Design the body of a 39 kg vacuum pump, 400 a year. Datum: underside centre, angles from the cable connector.

On top:
- casing at z 76, bore 226, outside 272, eight M8 on radius 127.5 from 22.5°
- drag stage, 183.9 across, flange at z 88, six M5 on radius 98 from 0°
- bearing column, 104 across, flange at z 53, six M6 on radius 59 from 20°

Underneath:
- cover, 180 across, six M5 on radius 68 from 0°
- four M12 legs on radius 105 from 45°
- 10 mm water pipe looped at radius 80, leaving at 62° and 118°
- a clamp over each pipe end at radius 113, two M4, 11 mm to either side of the pipe's centre
- on radius 122: M6 temperature sensor at 205°, M4 cord clip at 258°, M4 earth screw at 298°
- M6 set screw that locks the purge fitting, radius 129, 36°

Sides:
- connector, 0°, z 32, 50.8 square, four M3 on radius 28 from 45°, needing a room 36 across and 52 deep
- M12 purge fitting, 36°, z 36, collar 25.8
- outlet port, 90°, z 36, spigot 44, flange 70, four M4 on radius 31.5 from 45°

Chlorine exhaust falls from the drag stage and must reach the outlet. A heater round the rim and the water hold the body at 60 to 80 °C.

The body must spread heat, hold vacuum and stay light. 6061-T6 does this at 8.8 kg; stainless would weigh 25.7 kg and conduct about a tenth as well. It is turned from billet, milled, and nickel plated against chlorine.

The top carries a spigot 12 mm high that centres the casing. Its groove leaves 2.3 mm for a 3 mm O-ring, a 23% squeeze. Inside radius 92 the floor drops to z 53 and forms a ring channel round the column. At 90° a 24 × 32 mm well takes the exhaust down to a 35 mm bore behind the outlet port.

Each side port gets a flat seat cut into the round rim, so that it sits squarely. The pipe groove is open below, 10.5 mm wide and 10.25 mm deep. Where it passes under the connector's room, 3.75 mm of metal remains, which keeps water and wiring apart without a taller body.

CAD program (FreeCAD, mm):

```python
"""Base."""

import math
import FreeCAD as App
import Part
from FreeCAD import Vector

PURGE_AT, OUTLET_AT, WATER_SPREAD = 36, 90, 28
PROBE_AT = 205
CORD_AT = 258
EARTH_AT = 298
UNDERSIDE_R = 122
CASING_SCREWS = dict(m=8, r=127.5, n=8, start=22.5)
LEGS = dict(m=12, r=105, n=4, start=45)
OUTLET_SCREWS = dict(m=4, r=31.5, n=4, start=45)
CONNECTOR_SCREWS = dict(m=3, r=28, n=4, start=45)  # MIL-DTL-5015 shell 28
DRAG_SCREWS = dict(m=5, r=98, n=6, start=0)
COLUMN_SCREWS = dict(m=6, r=59, n=6, start=20)
BOTTOM_SCREWS = dict(m=5, r=68, n=6, start=0)
CLAMP_SCREWS = dict(m=4, r=11, n=2, start=90)
PITCH = {3: 0.5, 4: 0.7, 5: 0.8, 6: 1, 8: 1.25, 10: 1.5, 12: 1.75}
TAPPED = {3: 8, 4: 11, 5: 12, 6: 12, 8: 22, 12: 21}
BASE_R, BASE_H, PORT_Z, CONNECTOR_Z = 136, 76, 36, 32
CONNECTOR_WINDOW = 52
PURGE_WINDOW = 26
OUTLET_SEAT = 127
OUTLET_FLANGE_R = 35
OUTLET_BORE_R, OUTLET_SPIGOT_R, OUTLET_SPIGOT_L = 17.5, 22, 12
PURGE_SEAT = 124
PURGE_LOCK = dict(m=6, r=129)  # a set screw from below bears on the collar, outside the seal
CONNECTOR_SEAT = 128
PIPE_D = 10
PIPE_R = 80
PIPE_BEND = 20
PIPE_GRIP = 20
PIPE_BED = 0.25  # of aluminium-filled epoxy between pipe and groove, 35 W/K
PIPE_ENDS = [OUTLET_AT - WATER_SPREAD, OUTLET_AT + WATER_SPREAD]
CLAMP_AT = 113
SPIGOT_H, CHANNEL_R, CHANNEL_Z, WELL_AT, WELL = 12, 92, 53, 79, (24, 32, 9)
WIREWAY_D, PIN_ROOM_D, PIN_ROOM_L, PURGE_WAY_D, PURGE_SEAL_D, PURGE_SEAL_H = 22, 36, 52, 10.25, 18, 1.5
CONNECTOR_CORNER = 4
SEAL_W, SEAL_H = 4, 2.3  # groove for a 3 mm cord
CONNECTOR_GROOVE = dict(bore=20, r=23.4, h=1.9)
BORE_R = 113
COLUMN_R = 52
BASE_GROOVE = dict(r=BORE_R - SEAL_H, z0=BASE_H + 4, z1=BASE_H + 4 + SEAL_W)
BASE = [(COLUMN_R, 0, 0.5), (BASE_R, 0, 0.5), (BASE_R, BASE_H, 0.5), (BORE_R - 0.05, BASE_H),
        (BORE_R - 0.05, BASE_H + SPIGOT_H, 1), (CHANNEL_R, BASE_H + SPIGOT_H, 0.5), (CHANNEL_R, CHANNEL_Z),
        (COLUMN_R, CHANNEL_Z, 0.5)]
PURGE_THREAD = 12


def corners(profile):
    """A half section's points, with its chamfers cut."""
    points = []
    for before, (r, z, *edge), after in zip(profile[-1:] + profile, profile, profile[1:] + profile[:1]):
        here = Vector(r, 0, z)
        if edge:
            points += [here + (Vector(p[0], 0, p[1]) - here).normalize() * edge[0] for p in (before, after)]
        else:
            points.append(here)
    return points


def spot(angle, r, z=0):
    return (App.Placement(Vector(), App.Rotation(Vector(0, 0, 1), angle))
            * App.Placement(Vector(r, 0, z), App.Rotation()))


def circle(screws, z=0):
    return [spot(screws["start"] + k * 360 / screws["n"], screws["r"], z) for k in range(screws["n"])]


def under(screws, z=0):
    return [place * FLIP for place in circle(screws, z)]


def port(angle, r, z=PORT_Z):
    """On the base's side, with z outward and y up."""
    return spot(angle, r, z) * App.Placement(Vector(), App.Rotation(Vector(1, 1, 1), 120))


def hole(place, r, depth):
    """A cylinder down from a place."""
    return Part.makeCylinder(r, depth, Vector(), Vector(0, 0, -1)).transformed(place.toMatrix())


def counterbore(place, r, bore_r, bore_depth, depth):
    return hole(place, r, depth).fuse(hole(place, bore_r, bore_depth))


def tapped_holes(m, places):
    depth = TAPPED[m]
    return [counterbore(place, (m - PITCH[m]) / 2, m / 2, depth, depth + 3 * PITCH[m]) for place in places]


def rounded_box(width, height, radius, length):
    """Centred on z, with its four edges along z rounded."""
    box = Part.makeBox(width, height, length, Vector(-width / 2, -height / 2, 0))
    return box.makeFillet(radius, [e for e in box.Edges if e.BoundBox.ZLength > length / 2])


FLIP = App.Placement(Vector(), App.Rotation(Vector(1, 0, 0), 180))
CONNECTOR_FACE = port(0, CONNECTOR_SEAT, CONNECTOR_Z)
PURGE_FACE = port(PURGE_AT, PURGE_SEAT)
OUTLET_FACE = port(OUTLET_AT, OUTLET_SEAT)
PROBE_FACE, EARTH_FACE, CORD_FACE = [spot(angle, UNDERSIDE_R) * FLIP for angle in (PROBE_AT, EARTH_AT, CORD_AT)]
LOCK_FACE = spot(PURGE_AT, PURGE_LOCK["r"]) * FLIP
CLAMP_FACES = [spot(angle, CLAMP_AT) * FLIP for angle in PIPE_ENDS]
CLAMP_HOLES = [face * place for face in CLAMP_FACES for place in circle(CLAMP_SCREWS)]
PIPE_KNEE = math.sqrt((PIPE_R + PIPE_BEND) ** 2 + PIPE_GRIP ** 2 - PIPE_BEND ** 2)  # where the pipe's radial runs begin
PIPE_LEAD = math.degrees(math.atan2(PIPE_BEND, PIPE_KNEE) + math.atan2(PIPE_GRIP, PIPE_R + PIPE_BEND))


def polar(r, angle, z=0):
    return Vector(r * math.cos(math.radians(angle)), r * math.sin(math.radians(angle)), z)


def bend(start, stop, centre):
    middle = centre + ((start + stop) * 0.5 - centre).normalize() * PIPE_BEND
    return Part.Arc(start, middle, stop).toShape()


def pipe_loop(reach, z=PIPE_D / 2):
    """The pipe's level part: in at one notch, round the base and out at the other."""
    first, last = PIPE_ENDS
    knee_in, knee_out = polar(PIPE_KNEE, first, z), polar(PIPE_KNEE, last, z)
    start, stop = polar(PIPE_R, first - PIPE_LEAD, z), polar(PIPE_R, last + PIPE_LEAD, z)
    before = start + polar(PIPE_GRIP, first - PIPE_LEAD + 90)
    after = stop + polar(PIPE_GRIP, last + PIPE_LEAD - 90)
    return Part.Wire([
        Part.LineSegment(polar(reach, first, z), knee_in).toShape(),
        bend(knee_in, before, knee_in + polar(PIPE_BEND, first - 90)),
        Part.LineSegment(before, start).toShape(),
        Part.Arc(start, polar(PIPE_R, OUTLET_AT + 180, z), stop).toShape(),
        Part.LineSegment(stop, after).toShape(),
        bend(after, knee_out, knee_out + polar(PIPE_BEND, last + 90)),
        Part.LineSegment(knee_out, polar(reach, last, z)).toShape(),
    ])


points = corners(BASE)
half = Part.Face(Part.makePolygon(points + points[:1]))
part = half.revolve(Vector(), Vector(0, 0, 1), 360)
groove_h = BASE_GROOVE["z1"] - BASE_GROOVE["z0"]
groove_at = Vector(0, 0, BASE_GROOVE["z0"])
part = part.cut(Part.makeCylinder(BASE_GROOVE["r"] + 5, groove_h, groove_at)
                .cut(Part.makeCylinder(BASE_GROOVE["r"], groove_h, groove_at)))

# Exhaust: from the ring channel down a well and out to the port
well = rounded_box(*WELL, CHANNEL_Z - PORT_Z)
part = part.cut(well.transformed(spot(OUTLET_AT, WELL_AT, PORT_Z).toMatrix()))
part = part.cut(Part.makeCylinder(OUTLET_FLANGE_R + 0.25, BASE_R).transformed(OUTLET_FACE.toMatrix()))
part = part.cut(counterbore(OUTLET_FACE, OUTLET_BORE_R, OUTLET_SPIGOT_R, OUTLET_SPIGOT_L + 0.5,
                            OUTLET_SEAT - WELL_AT + 5))
countersink = Part.makeCone(OUTLET_SPIGOT_R + 1, OUTLET_SPIGOT_R - 1, 2, Vector(), Vector(0, 0, -1))
part = part.cut(countersink.transformed(OUTLET_FACE.toMatrix()))

part = part.cut(Part.makeCylinder(PURGE_WINDOW / 2, BASE_R).transformed(PURGE_FACE.toMatrix()))
part = part.cut(hole(PURGE_FACE, PURGE_SEAL_D / 2, PURGE_SEAL_H))
part = part.cut(counterbore(PURGE_FACE, PURGE_WAY_D / 2, PURGE_THREAD / 2, TAPPED[PURGE_THREAD], PURGE_SEAT))
part = part.cut(hole(LOCK_FACE, PURGE_LOCK["m"] / 2, PORT_Z))

window = rounded_box(CONNECTOR_WINDOW, CONNECTOR_WINDOW, CONNECTOR_CORNER + 0.5, BASE_R)
part = part.cut(window.transformed(CONNECTOR_FACE.toMatrix()))
part = part.cut(counterbore(CONNECTOR_FACE, WIREWAY_D / 2, PIN_ROOM_D / 2, PIN_ROOM_L, CONNECTOR_SEAT))
part = part.cut(hole(CONNECTOR_FACE, CONNECTOR_GROOVE["r"], CONNECTOR_GROOVE["h"])
                .cut(hole(CONNECTOR_FACE, CONNECTOR_GROOVE["bore"], CONNECTOR_GROOVE["h"])))

# Round-bottomed groove for the pipe
path = pipe_loop(BASE_R + 2)
centre = polar(BASE_R + 2, PIPE_ENDS[0], PIPE_D / 2)
side = polar(PIPE_D / 2 + PIPE_BED, PIPE_ENDS[0] + 90)
down = Vector(0, 0, -PIPE_D)
profile = Part.Wire([
    Part.Arc(centre - side, centre + Vector(0, 0, PIPE_D / 2 + PIPE_BED), centre + side).toShape(),
    Part.LineSegment(centre + side, centre + side + down).toShape(),
    Part.LineSegment(centre + side + down, centre - side + down).toShape(),
    Part.LineSegment(centre - side + down, centre - side).toShape(),
])
part = part.cut(path.makePipeShell([profile], True, False))

holes = []
for screws, z in (CASING_SCREWS, BASE_H), (DRAG_SCREWS, BASE_H + SPIGOT_H), (COLUMN_SCREWS, CHANNEL_Z):
    holes += tapped_holes(screws["m"], circle(screws, z))
for screws in LEGS, BOTTOM_SCREWS:
    holes += tapped_holes(screws["m"], under(screws))
for screws, face in (OUTLET_SCREWS, OUTLET_FACE), (CONNECTOR_SCREWS, CONNECTOR_FACE):
    holes += tapped_holes(screws["m"], [face * place for place in circle(screws)])
holes += tapped_holes(6, [PROBE_FACE])
holes += tapped_holes(4, [EARTH_FACE, CORD_FACE, *CLAMP_HOLES])
part = part.cut(holes)

result = part.removeSplitter()
Part.show(result)
```
